This part is the hub of a small quadcopter, and everything else fastens to it. Datum: the craft's centre, with z = 0 on the underside.

- Four arms, 3 mm square tube, at 45 degrees to the axes. Arm axis at z = 2.7, inner ends 35.7 mm from the centre, each with a 1.5 mm vertical hole 3 mm from its end.
- Propeller guard: four 3.8 mm bosses, 44.5 mm out on the x and y axes, ends at z = 16.7, taking 1.7 x 6 screws from below.
- Flight board: four 1.7 x 4.5 shoulder screws on 36 x 32 mm, seated at z = 11.5.
- Battery cage, underneath: four 1.7 x 6 screws on 17 x 33.4 mm, and two 3.4 mm pegs at y = ±15.4.

Leads pass through it between board and underside, with plugs of up to 6.6 x 4 mm already fitted. It grips two of them, the 1.4 mm supply leads from the board's pads at x = ±2.3, y = 17. A landing puts 5 N upward on one arm, 116.7 mm out. A wall puts 20 N sideways on the guard, which must hardly tilt. We need 100,000 a year.

The arms set the bending load: 5 N x 116.7 mm is 583 N mm at most. Twin ribs, 1.1 mm thick and 10 mm above the floor, run across the dish between each pair of opposite arms. Alone they have a section modulus of about 37 mm³, so they see 16 MPa, which ABS carries.

Each arm enters a square socket nearly 12 mm deep that keeps it from turning, and a screw from below pins it. Reliefs round the socket's corners, so no sharp notch is left there.

The guard's posts would lean on a plain low rim. The rim therefore rises from 6 mm to 15 mm at each post. The posts are hollow, so the screwdriver reaches up inside, and a cup at the top centres the guard's boss.

Four large windows save weight and pass the leads with their plugs on. The part is injection moulded and parted on its flat underside. Four slides core the arm sockets.

The model, in CadQuery:

```python
"""Chassis. Here its underside lies at z = FLOOR_Z, which is 29.3, and not at the brief's z = 0."""

import math
import cadquery as cq

ROTOR_AT = 82.5  # each rotor axis from the middle, along x and along y
ARM_Z = 32  # axis of the arms
REACH = ROTOR_AT * math.sqrt(2)
DRAFT, FINE_DRAFT = 1, 0.7
WALL, ROOT_R = 1, 0.4  # ROOT_R rounds the upper edges of the ribs and arm sockets
LEAD_IN = 0.3
PLAY, SLIP = 0.1, 0.2  # clearance of mouldings: on one side; on a diameter
BODY_SCREW = dict(d=1.7, length=6, head=3.2, high=1.4, pilot=1.35, clear=2.1)
POD_SCREW = dict(d=1.4, length=6, head=2.7, high=1.15, pilot=1.1, clear=1.7)
ARM_SCREW = dict(POD_SCREW, length=8)
BOARD_SCREW = dict(d=1.7, length=4.5, head=5, high=0.8, pilot=1.35)
BOSS_D = 3.8
DRIVER_D = 4  # room for a PH0 blade
POST_AT = 44.5
GUARD_BOSS_Z = 46
MOUTH_X = -36
ARM_SEAT = 9
ARM_W = 3
ARM_L = 54
SOCKET_MOUTH = 3.7
ARM_HOLE_AT = 3
DISH_R, DISH_H = 46, 6
SOCKET_R = 47.5  # each arm's socket stands out of the rim
SOCKET_WALL, RIB_T, RIB_H, RIB_RAMP = 1.2, 1.1, 11, 13
CORNER_R, RELIEF_PITCH = 0.5, 2.4  # inside corners are rounded with half the wall, those of the arm sockets by reliefs
WEB_L = 2.6  # ties each of the board's bosses to the far rib
COMB_AT, COMB_W, COMB_SLOT, COMB_DEPTH = 22, 8.4, 1.2, 2.6  # grips the supply leads
POST_D, POST_FLOOR, POST_CUP = 6.5, 1.2, 1
GUSSET_H, GUSSET_REACH, GUSSET_T = 15, 24, 0.9  # the rim rises to each post, and keeps it upright when the guard is pushed
WINDOW_IN, WINDOW_OUT, WINDOW_ARC, WINDOW_R = 24, 41, 68, 2
FLOOR_Z = ARM_Z - ARM_W / 2 - SOCKET_WALL
ARM_END = REACH + MOUTH_X + ARM_SEAT - ARM_L
ARM_SCREW_AT = ARM_END + ARM_HOLE_AT
BOARD_HOLES = (36, 32)
BOARD_BOSS_D, BOARD_BOSS_Z = 4.6, FLOOR_Z + RIB_H + 0.5
SUPPLY_PADS = [(2.3, 17), (-2.3, 17)]
EAR_SCREWS = (17, 33.4)
EAR_BOSS_H = 5
COLUMN_Y = 15.4
COLUMN_PEG = 3.4


def lean(height, angle=DRAFT):
    return abs(height) * math.tan(math.radians(angle))


def turned(*profile):
    """A solid of revolution about Z through (r, z) points."""
    return cq.Workplane("XZ").polyline(profile).close().revolve(360, (0, 0, 0), (0, 1, 0))


def peg(d, z0, z1, draft=DRAFT):
    """A round boss or pin, d across at z0, that narrows toward z1."""
    return turned((0, z0), (d / 2, z0), (d / 2 - lean(z1 - z0, draft), z1), (0, z1))


def bore(d, z0, z1, draft=0, mouth=LEAD_IN):
    """The room of a hole that is entered at z0, with its lead-in."""
    way = math.copysign(1, z1 - z0)
    return turned((0, z0), (d / 2 + mouth, z0), (d / 2, z0 + way * mouth), (d / 2 - lean(z1 - z0, draft), z1), (0, z1))


def pilot(screw, z0, z1):
    """The cored hole for a thread-forming screw, at its size half way down."""
    return bore(screw["pilot"] + lean(z1 - z0, FINE_DRAFT), z0, z1, FINE_DRAFT)


def drafted(plan, z0, z1, draft=DRAFT):
    """A plan drawn from z0 to z1, narrowing on the way."""
    body = plan.extrude(abs(z1 - z0), taper=draft)
    if z1 < z0:
        body = body.mirror("XY")
    return body.translate((0, 0, z0))


def oblong(x0, x1, width):
    return cq.Workplane("XY").moveTo((x0 + x1) / 2, 0).rect(x1 - x0, width)


def sector(r0, r1, arc):
    """Part of a ring, centred on +X."""
    c, s = math.cos(math.radians(arc / 2)), math.sin(math.radians(arc / 2))
    return (
        cq.Workplane("XY")
        .moveTo(r0 * c, -r0 * s)
        .lineTo(r1 * c, -r1 * s)
        .threePointArc((r1, 0), (r1 * c, r1 * s))
        .lineTo(r0 * c, r0 * s)
        .threePointArc((r0, 0), (r0 * c, -r0 * s))
        .close()
    )


def bar(plan, z0, z1, edge, draft=DRAFT):
    """A drafted block whose two long edges at z1 are rounded."""
    return drafted(plan, z0, z1, draft).faces(">Z").edges("|X").fillet(edge)


def headed(body, angle):
    """A body turned about Z."""
    return cq.Workplane(obj=body.val().moved(cq.Location((0, 0, 0), (0, 0, 1), angle)))


def around(body, radius=0, start=0):
    """Four of a body, turned about Z."""
    return cq.Workplane("XY").polarArray(radius, start, 360, 4).eachpoint(lambda loc: body.val().moved(loc))


def grid(body, dx, dy):
    """Four of a body, at the corners of a rectangle."""
    return cq.Workplane("XY").rarray(dx, dy, 2, 2).eachpoint(lambda loc: body.val().moved(loc))


def arm_socket(depth):
    """The room of an arm's end, entered at the origin along +X: a lead-in, and a straight square seat that aligns the arm and stops it."""
    mouth = cq.Workplane("YZ").rect(SOCKET_MOUTH, SOCKET_MOUTH).extrude(2 * LEAD_IN, taper=45)
    entry = cq.Workplane("YZ").rect(SOCKET_MOUTH, SOCKET_MOUTH).extrude(-WALL)
    seat = cq.Workplane("YZ").rect(ARM_W, ARM_W).extrude(depth)
    return mouth.union(entry).union(seat)


COLUMNS = [(0, COLUMN_Y), (0, -COLUMN_Y)]
POST_SEAT = GUARD_BOSS_Z - POST_FLOOR
BOARD_PILOT_Z = BOARD_BOSS_Z - BOARD_SCREW["length"] - WALL / 2


def chassis_sockets():
    """Push fits: with its screw out, an arm pulls from the chassis by hand, with its motor mount on."""
    depth = SOCKET_R - ARM_END
    # round reliefs take the notch out of the corners; the arm bears on the flats between them
    reliefs = cq.Workplane("YZ").rarray(RELIEF_PITCH, RELIEF_PITCH, 2, 2).circle(CORNER_R).extrude(depth)
    socket = arm_socket(depth).union(reliefs)
    return around(socket.rotate((0, 0, 0), (0, 0, 1), 180).translate((SOCKET_R, 0, ARM_Z)), 0, 45)


def root_corners(part, z):
    """The corners in which ribs and bosses stand on a floor at z, and those that rise from it between them."""
    return part.edges().filter(lambda edge: abs(edge.BoundingBox().zmin - z) < PLAY / 10)


def dish():
    """A floor, and a rim that rises to each post."""
    top, peak = FLOOR_Z + DISH_H, FLOOR_Z + GUSSET_H
    side = [(DISH_R + WALL, FLOOR_Z), (DISH_R + WALL, top), (GUSSET_REACH, top), (POST_D / 2 + WALL, peak)]
    profile = side + [(-x, z) for x, z in side[::-1]]
    outline = (
        cq.Workplane("XZ").polyline(profile).close().extrude(DISH_R + WALL, both=True)
        .union(cq.Workplane("YZ").polyline(profile).close().extrude(DISH_R + WALL, both=True))
    )
    return (
        peg(2 * DISH_R, FLOOR_Z, peak, FINE_DRAFT)
        .cut(peg(2 * (DISH_R - lean(GUSSET_H, FINE_DRAFT) - GUSSET_T), peak, FLOOR_Z + WALL, FINE_DRAFT))
        .intersect(outline)
    )


inside, top, crest = FLOOR_Z + WALL, FLOOR_Z + DISH_H, FLOOR_Z + RIB_H
beam = ARM_W + 2 * SOCKET_WALL
channel, roof = beam - 2 * RIB_T, ARM_Z + ARM_W / 2 + SOCKET_WALL

# twin ribs carry each arm's moment across the dish
ribs = bar(oblong(WALL / 2 - DISH_R, DISH_R - WALL / 2, beam), inside, crest, ROOT_R, FINE_DRAFT)
chassis = headed(ribs, 135).union(headed(ribs, 45))
chassis = (
    chassis
    .cut(around(drafted(oblong(beam / 2, ARM_END - WALL, channel), crest, inside, FINE_DRAFT), 0, 45))
    .cut(around(drafted(oblong(ARM_END - 2 * WALL, DISH_R - 1.5 * WALL, channel), crest, roof, FINE_DRAFT), 0, 45))
    .cut(headed(drafted(oblong(-channel / 2, channel / 2, channel), crest, inside, FINE_DRAFT), 45))
)

# a web across each channel, at the board's boss
web = drafted(oblong(-WEB_L / 2, WEB_L / 2, beam - RIB_T), inside, crest, FINE_DRAFT)
chassis = chassis.union(around(web, math.hypot(*BOARD_HOLES) / 2, 45))

# they run down to the rim
chassis = chassis.cut(turned((DISH_R - RIB_RAMP, crest), (DISH_R - 2 * WALL, top), (DISH_R, top), (DISH_R, crest)))

board_boss = peg(BOARD_BOSS_D + 2 * lean(BOARD_BOSS_Z - FLOOR_Z, FINE_DRAFT), FLOOR_Z, BOARD_BOSS_Z, FINE_DRAFT)
comb = drafted(oblong(-COMB_W / 2, COMB_W / 2, SOCKET_WALL), inside, top, FINE_DRAFT)
chassis = (
    chassis
    .union(dish())
    .union(around(peg(POST_D, FLOOR_Z, GUARD_BOSS_Z + POST_CUP, FINE_DRAFT), POST_AT))
    .union(grid(board_boss, *BOARD_HOLES))
    .union(grid(peg(BOSS_D, inside, FLOOR_Z + EAR_BOSS_H), *EAR_SCREWS))
    .union(comb.translate((0, COMB_AT, 0)))
)

chassis = root_corners(chassis, inside).fillet(CORNER_R)
for sides in ((1, 1), (1, -1), (-1, -1), (-1, 1)):  # over each arm's socket
    chassis = (
        root_corners(chassis, roof)
        .filter(lambda edge: all(v * side > 0 for v, side in zip(edge.Center().toTuple(), sides)))
        .fillet(CORNER_R)
    )

chassis = chassis.union(around(bar(oblong(DISH_R - WALL, SOCKET_R + PLAY, beam), FLOOR_Z, roof, ROOT_R, FINE_DRAFT), 0, 45))

# one screw from below pins each arm
arm_boss_z = FLOOR_Z + ARM_SCREW["length"] + LEAD_IN
chassis = (
    chassis
    .union(around(peg(BOSS_D, roof, arm_boss_z), ARM_SCREW_AT, 45))
    .cut(around(peg(ARM_SCREW["clear"], FLOOR_Z, ARM_Z, 0), ARM_SCREW_AT, 45))
    .cut(around(pilot(ARM_SCREW, arm_boss_z, ARM_Z), ARM_SCREW_AT, 45))
)

slot = drafted(oblong(-COMB_SLOT / 2, COMB_SLOT / 2, 2 * SOCKET_WALL), top, top - COMB_DEPTH)
for x, _ in SUPPLY_PADS:
    chassis = chassis.cut(slot.translate((x, COMB_AT, 0)))

# lightening windows, through which the leads rise with their plugs on
window = sector(WINDOW_IN, WINDOW_OUT, WINDOW_ARC).extrude(WALL + CORNER_R).edges("|Z").fillet(WINDOW_R)
column_holes = (
    cq.Workplane("XY", origin=(0, 0, FLOOR_Z))
    .pushPoints(COLUMNS)
    .circle((COLUMN_PEG + SLIP) / 2)
    .extrude(WALL + CORNER_R)
)
chassis = chassis.cut(around(window.translate((0, 0, FLOOR_Z)))).cut(column_holes)

chassis = chassis.cut(chassis_sockets())

# the posts are hollow, each with a cup for a boss of the guard
chassis = (
    chassis
    .cut(around(peg(DRIVER_D + 2 * lean(POST_SEAT - FLOOR_Z, FINE_DRAFT), FLOOR_Z, POST_SEAT, FINE_DRAFT), POST_AT))
    .cut(around(bore(BOSS_D + 2 * SLIP, GUARD_BOSS_Z + POST_CUP, GUARD_BOSS_Z), POST_AT))
    .cut(around(peg(BODY_SCREW["clear"], POST_SEAT, GUARD_BOSS_Z, 0), POST_AT))
)

chassis = (
    chassis
    .cut(grid(pilot(BOARD_SCREW, BOARD_BOSS_Z, BOARD_PILOT_Z), *BOARD_HOLES))
    .cut(grid(peg(BOARD_BOSS_D - 2 * WALL + SLIP, FLOOR_Z, BOARD_PILOT_Z - WALL, FINE_DRAFT), *BOARD_HOLES))  # cored from below
    .cut(grid(pilot(BODY_SCREW, FLOOR_Z, FLOOR_Z + EAR_BOSS_H), *EAR_SCREWS))
)

result = chassis
```
